- The piece is one of two equal sides of a fork that carries a moving leg of a display figure on a level pin.
- Datum: the pin's axis. The pin is 12 mm thick.
- Above: a level round steel flange, 68 mm across and 6 mm thick, with its underside 62 mm over the axis. The cheek is joined to it for good. For each cheek the flange has a slot, 16.2 mm long and 6.2 mm wide, centred over the pin.
- Between the two cheeks: 34.6 mm clear for the leg's hub.
- The leg's soft sleeve, an oval 48 mm high and 46 mm wide, starts 26 mm from the axis and swings up to 31 degrees above level.
- Round it all: a rubber boot of 33.7 mm inner radius.
- Worst load: 2.2 kN at the pin, level and in the cheek's plane, either way. Limit 0.6 of yield.
- Indoors; 400 a year.

A flat plate does this job: the load lies in its plane. I cut it by laser from 6 mm S355, which welds well to the flange.

It is 48 mm wide at the flange. There 2,200 N × 62 mm bends it to 136 N m / 2,304 mm³ = 59 MPa. Toward the pin it narrows to a rounded end, with at least 8 mm of steel round the hole.

The outer edge is drawn in to about 10.5 mm from the axis at a height of 26 mm. At full lift the sleeve's rim comes to about 14 mm there, and a straight edge would stand in its way. The waist that is left is 30 mm wide and sees 57 N m / 918 mm³ = 62 MPa, well under 213.

A tab 16 mm wide and 4 mm high enters the flange and places the cheek. It ends 2 mm below the flange's top, which leaves room for weld. The model shows the hole finished, at 12 mm. The laser cuts it to 11 mm, and it is bored and reamed to size through both cheeks in line after welding, since heat pulls the fork.

The model, in CadQuery:

```python
"""Hip cheek. Its outer edge is drawn in where the leg's root rises.

It is modelled lying flat: z runs along the pin's axis, and y points up to the flange."""

import cadquery as cq

THICK_PLATE = 6
FLOOR_Z = 386  # top of the flange, over the floor
HIP_Z = 318
CHEEK_W = 48
CHEEK_R = 16
CHEEK_WAIST = (10, 26)
TAB = 16
PIN_D = 12
FLANGE_Z = FLOOR_Z - THICK_PLATE

top = FLANGE_Z - HIP_Z
tab = (
    cq.Workplane("XY")
    .box(TAB, THICK_PLATE - 2, THICK_PLATE, centered=(True, False, False))
    .translate((0, top, 0))
)
cheek = (
    cq.Workplane("XY")
    .polyline([(-CHEEK_R, -CHEEK_R), (CHEEK_R + 2, -CHEEK_R), CHEEK_WAIST, (CHEEK_W / 2, top), (-CHEEK_W / 2, top)])
    .close()
    .extrude(THICK_PLATE)
    .edges("|Z")
    .filter(lambda corner: corner.Center().y < top - 1)
    .fillet(CHEEK_R - 2)
    .union(tab)
    .faces(">Z")
    .workplane(origin=(0, 0, 0))
    .hole(PIN_D)
)

result = cheek
```
